- Four of these clamp an aluminium motor tube and its end plate to a cast aluminium flange; 20,000 a year.
- Stack under the head, in mm: washers 0.8 and 1.2, plate 4, tube 128. The flange face is therefore 134 from the head's seat.
- The flange is tapped M4 right through, and only 5.8 thick at its thinnest. The tip may not stand out behind it.
- Holes in plate and tube: 4.5. Washer under the head: 7 outside.
- Clamp force wanted: 1 kN each when cold. The motor then warms by 60 K.
- Dealers undo the screws in the customer's home with an ordinary cross-head driver.
- Indoors, and visible on the finished drive.

Heat matters more here than the motor's torque. Over 132 mm, aluminium grows 0.09 mm more than steel in 60 K. A shank 3.55 mm across stretches under that with about 1.4 kN, so the hot screw carries 2.4 kN, or about 270 MPa in the thread. A thicker shank would be stiffer and pull harder on the few threads in the flange.

The 3.55 mm is also the blank size from which an M4 thread is rolled, so the shank needs no cutting. At 20,000 a year the screw is cold-headed in C10C and thread-rolled, with yellow zinc against rust.

It is 139.5 mm long: 5.5 mm engages the flange, and the tip stays 0.3 mm inside the thinnest part. The thread is 14 mm long, so it starts well before the flange. The pan head is 8 mm across, wider than the lock washer, with a cross recess 1.8 mm deep.

The part in build123d (millimetres):

```python
"""Tie screw. A pan-head through bolt; its shank is the blank of the rolled M4 thread"""

from build123d import *

TIE_L = 139.5
TIE_HEAD_D, TIE_HEAD_H, TIE_CROWN_R = 8, 2.8, 2.2
TIE_SHANK_D, TIE_THREAD_L, TIE_RECESS = 3.55, 14, (4, 0.9, 1.8)


def radial(at=(0, 0), angle=0, frame=Plane.XY):
    """The plane of (radius, height) through a point of a frame."""
    return Plane(frame.location * Pos(*at) * Rot(0, 0, angle) * Rot(90, 0, 0))


def outline(corners, plane=Plane.XY):
    """A closed sketch through corners (u, v) or (u, v, radius)."""
    with BuildSketch(plane) as sketch:
        Polygon(*[corner[:2] for corner in corners], align=None)
        for u, v, *radius in corners:
            if any(radius):
                fillet(sketch.vertices().sort_by_distance((u, v, 0))[0], radius[0])
    return sketch.sketch


def turned(corners, at=(0, 0), frame=Plane.XY, mode=Mode.ADD):
    """Revolves a profile of (radius, height) about the upright through a point."""
    plane = radial(at, 200, frame)
    revolve(outline(corners, plane), Axis(plane.origin, plane.y_dir), mode=mode)


def tie_recess():
    """The corners of the cross recess."""
    reach, half = TIE_RECESS[0] / 2, TIE_RECESS[1] / 2
    arm = [Vector(reach, -half), Vector(reach, half), Vector(1.4 * half, 1.4 * half)]
    return [tuple(corner.rotate(Axis.Z, 90 * k))[:2] for k in range(4) for corner in arm]


thread_end = TIE_THREAD_L - TIE_L
with BuildPart() as screw:
    turned([(0, 0), (TIE_HEAD_D / 2, 0, 0.4), (TIE_HEAD_D / 2, TIE_HEAD_H, TIE_CROWN_R), (0, TIE_HEAD_H)])
    turned([(0, 0), (0, -TIE_L), (2, -TIE_L), (2, thread_end), (TIE_SHANK_D / 2, thread_end), (TIE_SHANK_D / 2, 0)])
    extrude(outline(tie_recess(), Plane.XY.offset(TIE_HEAD_H)), -TIE_RECESS[2], mode=Mode.SUBTRACT)

result = screw.part
```
